- Purpose: the rear pivot of a robot's ankle, between a folded fork and a fixed bearing.
- Datum: the fork's outer face, on the roll axis.
- Fork: 2.66 mm sheet with a 10.03 mm hole on the axis and six 3.4 mm holes on a 22 mm circle. Only its inner side can be reached with a key.
- Bearing: 8 x 16 x 5 mm, inner ring 10.6 mm across at its shoulder. It lies between 4.5 and 9.5 mm from the datum, and its inner ring must stay fixed on this part.
- The upright that houses the bearing starts 5.3 mm from the datum.
- Load: 430 N across the axis at the bearing, swinging 23 degrees either way.
- Quantity: 80 a year.

Everything here is round about one axis, so it is turned from 7075 bar. A 10 mm pilot, 2 mm long, centres it in the fork. A 28 mm flange spreads the load on the sheet and is 4 mm thick, which keeps it 1.3 mm short of the upright.

Three M3 threads go right through the flange, since the screws can only come from inside the fork. They are just 4 mm long, and the strong alloy helps them.

A 10 mm step, 0.5 mm high, stops the bearing. It is smaller than the 10.6 mm inner ring, so it can't rub on anything that stands still. The journal is 8.005 mm for a light press fit. At its root the load acts 2.5 mm away: 32 x 430 x 2.5 / (π x 8³) = 21 MPa, so the bearing sets the size and not the stress.

The part in build123d (millimetres):

```python
"""Stub axle."""

import math
from collections import namedtuple
from build123d import *

Z = Vector(0, 0, 1)
ON_BASE = (Align.CENTER, Align.CENTER, Align.MIN)
PITCH = {2.5: 0.45, 3: 0.5, 4: 0.7}
LEAD_IN = 0.4
PRESS = 0.005  # goes on a bearing's journal: k5
DOWEL = 3
SLOT_PLAY = 0.6  # where a second pin or a shoulder already places a piece, the pin's hole is a slot, this much longer than wide
Servo = namedtuple("Servo", "half flange width body nose tail ears gap gap_floor shaft hub hub_holes disc proud circle pilot thread dowel face_holes side_holes tail_holes sockets")
LARGE = Servo(half=24, flange=8, width=50, body=38, nose=21, tail=64, ears=-12, gap=16, gap_floor=15, shaft=8, hub=(17, 12), hub_holes=(-5, 5), disc=28, proud=7, circle=22, pilot=10, thread=3, dowel=DOWEL,
              face_holes=[(x, y) for y in (-20, -58) for x in (-21, 21)], side_holes=[(y, z) for z in (-20, 20) for y in (-28, -46)], tail_holes=[], sockets=[(1, -34, 7), (-1, -34, 7)])
PILOT_HEIGHT = 2
Ring = namedtuple("Ring", "bore inner outside width")
IDLER_BEARING = Ring(8, 10.6, 16, 5)  # 688
STUB_FLANGE, STUB_STEP = 4, 0.5
Drilling = namedtuple("Drilling", "at along d depth thread thread_depth sink reamed slot", defaults=(0, 0, 0, None, None))


def tapped(points, along, thread, depth, blind=False):
    """Blind holes are drilled four pitches deeper than their thread."""
    return [Drilling(Vector(p), along, round(thread - PITCH[thread], 2), depth + 4 * PITCH[thread] * blind, thread, depth) for p in points]


def slot(width, play):
    with BuildSketch() as sketch:
        SlotCenterToCenter(play, width)
    return sketch.sketch


def drill(holes):
    """Cuts a table of holes into the part that is being built."""
    for hole in holes:
        if hole.slot:
            extrude(Plane(hole.at, hole.slot, hole.along) * slot(hole.d, SLOT_PLAY), amount=hole.depth, mode=Mode.SUBTRACT)
            continue
        with Locations(Plane(hole.at, z_dir=hole.along)):
            Cylinder(hole.d / 2, hole.depth, align=ON_BASE, mode=Mode.SUBTRACT)
            if hole.thread:
                Cylinder(hole.thread / 2, hole.thread_depth, align=ON_BASE, mode=Mode.SUBTRACT)
            if hole.sink:
                Cone(hole.sink / 2, hole.d / 2, (hole.sink - hole.d) / 2, align=ON_BASE, mode=Mode.SUBTRACT)


def circle_points(d, angles=range(0, 360, 60)):
    return [(d / 2 * math.cos(math.radians(a)), d / 2 * math.sin(math.radians(a))) for a in angles]


THREE = (0, 120, 240)


def outline(corners):
    """A polygon with rounded corners: x, y and, where it has one, the corner's radius."""
    if sum(a[0] * b[1] - b[0] * a[1] for a, b in zip(corners, [*corners[1:], corners[0]])) < 0:
        corners = corners[::-1]
    face = Face(Wire.make_polygon([c[:2] for c in corners]))
    for x, y, *radius in corners:
        if radius and radius[0]:
            face = face.fillet_2d(radius[0], [face.vertices().sort_by_distance((x, y, 0))[0]])
    return face


def turned(profile):
    """Revolves corners (radius, z) about z."""
    revolve(Plane.XZ * outline(profile), Axis.Z)


def spigot(d, start, end):
    """Corners of a spigot with its lead-in, from its root to its end."""
    return [(d / 2, start), (d / 2, end - math.copysign(LEAD_IN, end - start)), (d / 2 - LEAD_IN, end)]


STUB_JOURNAL = STUB_FLANGE + STUB_STEP
STUB_END = STUB_JOURNAL + IDLER_BEARING.width + LEAD_IN
STUB_PILOT = [*spigot(LARGE.pilot, 0, -PILOT_HEIGHT)[::-1], (LARGE.disc / 2, 0)]
STUB_SHAFT = [(LARGE.disc / 2, STUB_FLANGE), (5, STUB_FLANGE), (5, STUB_JOURNAL), *spigot(IDLER_BEARING.bore + PRESS, STUB_JOURNAL, STUB_END)]
STUB_HOLES = tapped([(x, y, 0) for x, y in circle_points(LARGE.circle, THREE)], Z, 3, STUB_FLANGE)

# The ankle gimbal's journal in the rear upright
with BuildPart() as axle:
    turned([(0, -PILOT_HEIGHT), *STUB_PILOT, *STUB_SHAFT, (0, STUB_END)])
    drill(STUB_HOLES)

result = axle.part
```
